A human-shaped robot needs an upright that carries its chest, head and arms on its wheeled base.

Measured from the floor, the lower flange's top is at 151 mm and the upper flange's underside at 900 mm. Both flanges are 6 mm steel. On the way up the part passes a slot in an equipment deck, 56 mm wide, and then stands free inside a wide shell.

Four cables of 3 to 6 mm run up inside it. They enter from the back at 207 mm, through a grommet that needs a 25 mm hole, and leave at the top.

The design load is a visitor's push of 50 N on the head, 1,382 mm up, from any side. The head should not visibly sway. Quantity: 30 a year.

I choose square steel tube, 40 × 40 × 2 mm in S235. It is closed for the cables, equally stiff in both directions, has a flat face for the grommet, and leaves 8 mm each side in the deck's slot. It is sawn to 749 mm, which is the distance between the flanges, and welded to both.

The only other feature is the 25 mm hole in the back wall, 56 mm above the lower end. That is the weakest section. The push gives 50 × 1.175 = 59 N m there, and with the hole taken out the tube has about 2,000 mm³ of section modulus: some 30 MPa, against 235 for the steel.

Stiffness is also sufficient. Bending of the tube moves the head by about 2 mm under the full push. The tube is powder-coated after welding.

CAD program (OpenSCAD, mm):

```openscad
// Column. z = 0 is the tube's lower end, 151 above the floor; +y is the robot's back.

$fn = 96;

SADDLE_TOP = 145;
COLUMN = 40;
COLUMN_WALL = 2;
COLUMN_FLANGE_T = 6;
COLUMN_TOP = 906;
COLUMN_LENGTH = COLUMN_TOP - SADDLE_TOP - 2 * COLUMN_FLANGE_T;
COLUMN_PORT_Z = 207;
COLUMN_PORT_D = 25;

module rounded_square(size, r) {
    offset(r = r) square(size - 2 * r, center = true);
}

module column() {
    z = COLUMN_PORT_Z - SADDLE_TOP - COLUMN_FLANGE_T;
    difference() {
        linear_extrude(height = COLUMN_LENGTH)
            difference() {
                rounded_square(COLUMN, 2 * COLUMN_WALL);
                rounded_square(COLUMN - 2 * COLUMN_WALL, COLUMN_WALL);
            }
        translate([0, 0, z])
            rotate([-90, 0, 0])
                cylinder(d = COLUMN_PORT_D, h = COLUMN);
    }
}

column();
```
